A wet hand turns a tube cutter's feed by this part with up to 3 N m, and the tool is thrown in a bag afterwards. Taking the rear end of the frame's neck as zero, the neck is 23 mm across from 9 to 25.5 mm ahead, where the wider barrel begins, and carries a 22 mm ring nearer the end. The steel spindle stands out behind with a straight knurl, 7.9 mm over its crests, from 0.4 to 9.4 mm. On its end a screw with a 3.1 mm high head clamps a spare cutting wheel, 18.5 mm across with a 9 x 5 mm hub, whose edge must not be touched by accident, and the part must stay on the spindle without that wheel. It has to fit a pouch 45 mm wide; 50,000 a year.

I make it 40 mm across, near what the pouch allows, so 3 N m needs only a 75 N couple at the rim. It is moulded in PA6-GF30 along its axis, with 24 flutes and a ring of 12 scallops for grip, and parted where they meet.

The hub is pressed on the knurl, whose crests cut into a bore of about 7.4 to 7.5 mm, cored from both ends. So it stays on when the spare is out.

That seat is only 9 mm long, and a knock on the rim would rock it. A skirt therefore runs forward over the neck, with six ribs that clear it by 0.3 to 0.45 mm and bear when the knob tilts.

At the back a well of 19.3 mm bore stands level with the spare's hub and covers its edge. The screw head ends flush with the knob. The skirt's root is about 6 mm thick and may sink.

The model, in FreeCAD:

```python
"""Knob, drawn from its mouth: z = 0 lies 24.8 mm ahead of the neck's rear end, and z runs to the rear.

BARREL_END, NECK_END and KNOB_X are measured to the rear from the axle of the tool's working wheel.
"""

import math
import FreeCAD as App
import Part
from FreeCAD import Vector

DRAFT = 2
BARREL_END = 49
NECK_D = 23
NECK_END = 74.5
WHEEL_D = 18.5
HUB_W = 5
DRIVE_D, DRIVE_L, END_PLAY = 7.5, 9, 0.4  # straight knurl, pitch 0.8; its crests, 7.9 across, cut into the knob
KNOB_X = BARREL_END + END_PLAY + 0.3
KNOB_L = 42.3
KNOB_CREST = 30.3
KNOB_MOUTH_R, KNOB_WAIST_R, KNOB_R, KNOB_END_R = 15.4, 18.6, 20, 19.2
FLUTES, FLUTE_R, FLUTE_DEPTHS = 24, 4.5, (0.4, 0.75, 0.85)
SCALLOPS, SCALLOP_R, SCALLOP_DEPTH, SCALLOP_TILT = 12, 14, 0.35, 12
SKIRT_BORE, CUP_BORE, KNOB_WALL, KNOB_HUB_D, KNOB_RIBS = 28, 31, 2.8, 13, 6
KNOB_DRAFT, KNOB_FILLET = 0.6, 1.2
STEADY_BORE, STEADY_W, STEADY_START = NECK_D + 0.9, 1.8, 2  # ribs in the skirt run just clear of the neck, and pass a knock on to it
GUARD_BORE, GUARD_WALL = WHEEL_D + 0.8, 1.8  # a well that covers the spare wheel's edge
KNOB_FLOOR = NECK_END + END_PLAY - KNOB_X
SPARE_SEAT = KNOB_FLOOR + DRIVE_L  # the screw clamps the spare wheel on the spindle's end

ORIGIN = Vector(0, 0, 0)
X, Y, Z = Vector(1, 0, 0), Vector(0, 1, 0), Vector(0, 0, 1)


def taper_pin(d, length, taper):
    return Part.makeCone(d / 2, d / 2 - length * math.tan(math.radians(taper)), length)


def pocket(d, depth, floor_r, taper):
    """A drafted round prism on z = 0 with a rounded far edge."""
    pin = taper_pin(d, depth, taper)
    far_edge = [e for e in pin.Edges if e.BoundBox.ZMin > depth / 2]
    # turned so that the seam falls under a rib
    return pin.makeFillet(floor_r, far_edge).rotated(ORIGIN, Z, 180 / KNOB_RIBS)


def rib(x0, x1, width, height, taper):
    """A block on z = 0 with draft on all four sides."""
    inset = height * math.tan(math.radians(taper))
    y = width / 2
    side = [(x0, 0), (x1, 0), (x1 - inset, height), (x0 + inset, height), (x0, 0)]
    end = [(-y, 0), (y, 0), (y - inset, height), (-y + inset, height), (-y, 0)]
    side = Part.Face(Part.makePolygon([Vector(a, -width, b) for a, b in side])).extrude(Vector(0, 2 * width, 0))
    end = Part.Face(Part.makePolygon([Vector(0, a, b) for a, b in end])).extrude(Vector(2 * x1, 0, 0))
    return side.common(end)


def ring(tool, count, start=0):
    """Copies of a tool, evenly spaced about the z axis."""
    return [tool.rotated(ORIGIN, Z, start + i * 360 / count) for i in range(count)]


def arc(centre, start, end):
    """The short arc about a centre from start to end."""
    middle = (start - centre) + (end - centre)
    middle.normalize()
    return Part.Arc(start, centre + middle * (start - centre).Length, end).toShape()


def knob_outside():
    ridge = [(KNOB_MOUTH_R, 0), (KNOB_WAIST_R, KNOB_CREST / 2), (KNOB_R, KNOB_CREST)]
    above_crest = Part.makeBox(200, 200, 50, Vector(-100, -100, KNOB_CREST))

    points = [Vector(r + FLUTE_R - depth, 0, z) for (r, z), depth in zip(ridge, FLUTE_DEPTHS)]
    path = Part.Arc(*points).toShape().Curve
    top = points[-1]
    outward = top - path.Center
    circle = Part.makeCircle(FLUTE_R, top, outward.cross(Y))
    flute = Part.Face(Part.Wire([circle])).revolve(path.Center, Y, 20).cut(above_crest)

    cylinders = []
    for radius, depth, tilt in ((SCALLOP_R, SCALLOP_DEPTH, SCALLOP_TILT), (FLUTE_R, FLUTE_DEPTHS[-1] + 0.02, DRAFT)):
        cylinders.append(
            Part.makeCylinder(radius, KNOB_L, Vector(0, 0, -KNOB_L / 2))
            .rotated(ORIGIN, Y, -tilt)
            .translated(Vector(KNOB_R + radius / math.cos(math.radians(tilt)) - depth, 0, KNOB_CREST))
        )
    scallop = cylinders[0].fuse(cylinders[1]).common(above_crest)

    mouth, waist, crest = [Vector(r, 0, z) for r, z in ridge]
    end = Vector(KNOB_END_R, 0, KNOB_L)
    end_arc_r, corner_r = 130, 2.4

    chord = end - crest
    inward = Vector(-chord.z, 0, chord.x)
    inward.normalize()
    end_centre = (crest + end) * 0.5 + inward * math.sqrt(end_arc_r**2 - (chord.Length / 2) ** 2)

    corner_z = KNOB_L - corner_r
    corner_x = end_centre.x + math.sqrt((end_arc_r - corner_r) ** 2 - (corner_z - end_centre.z) ** 2)
    corner_centre = Vector(corner_x, 0, corner_z)
    to_corner = corner_centre - end_centre
    to_corner.normalize()
    corner_start = end_centre + to_corner * end_arc_r
    corner_end = Vector(corner_x, 0, KNOB_L)

    outline = Part.Wire(
        [
            Part.Arc(mouth, waist, crest).toShape(),
            arc(end_centre, crest, corner_start),
            arc(corner_centre, corner_start, corner_end),
            Part.LineSegment(corner_end, Vector(0, 0, KNOB_L)).toShape(),
            Part.LineSegment(Vector(0, 0, KNOB_L), ORIGIN).toShape(),
            Part.LineSegment(ORIGIN, mouth).toShape(),
        ]
    )
    # turned so that the seam falls in a scallop
    body = Part.Face(outline).revolve(ORIGIN, Z, 360).rotated(ORIGIN, Z, 180 / SCALLOPS)
    return body.cut(ring(flute, FLUTES)).cut(ring(scallop, SCALLOPS, 180 / SCALLOPS))


def knob_rooms():
    """The skirt with its steady ribs, and the cup with the well for the spare wheel."""
    cup_floor = KNOB_FLOOR + KNOB_WALL
    guard_h = SPARE_SEAT + HUB_W - cup_floor
    bore = taper_pin(DRIVE_D, DRIVE_L / 2, KNOB_DRAFT)  # cored from both ends, and tightest in the middle

    steady = rib(STEADY_BORE / 2, SKIRT_BORE, STEADY_W, KNOB_FLOOR - STEADY_START, -KNOB_DRAFT)
    skirt = (
        pocket(SKIRT_BORE, KNOB_FLOOR, KNOB_FILLET, KNOB_DRAFT)
        .fuse(bore.translated(Vector(0, 0, KNOB_FLOOR)))
        .cut(ring(steady.translated(Vector(0, 0, STEADY_START)), KNOB_RIBS, 180 / KNOB_RIBS))
    )

    guard = taper_pin(GUARD_BORE + 2 * GUARD_WALL + 0.4, guard_h, 1).cut(taper_pin(GUARD_BORE, guard_h, -1))
    cup_rib = rib(KNOB_HUB_D / 2 - 1, CUP_BORE / 2 + 1, 1.8, SPARE_SEAT - cup_floor - 1.5, 1)
    cup = (
        pocket(CUP_BORE, KNOB_L - cup_floor, KNOB_FILLET, 1)
        .rotated(ORIGIN, X, 180)
        .translated(Vector(0, 0, KNOB_L))
        .cut(taper_pin(KNOB_HUB_D, SPARE_SEAT - cup_floor, 1).translated(Vector(0, 0, cup_floor)))
        .fuse(bore.rotated(ORIGIN, X, 180).translated(Vector(0, 0, SPARE_SEAT)))
        .cut(guard.translated(Vector(0, 0, cup_floor)))
        .cut(ring(cup_rib.translated(Vector(0, 0, cup_floor)), KNOB_RIBS, 180 / KNOB_RIBS))
    )
    return skirt, cup


skirt, cup = knob_rooms()
result = knob_outside().cut(skirt).cut(cup).removeSplitter()
Part.show(result)
```
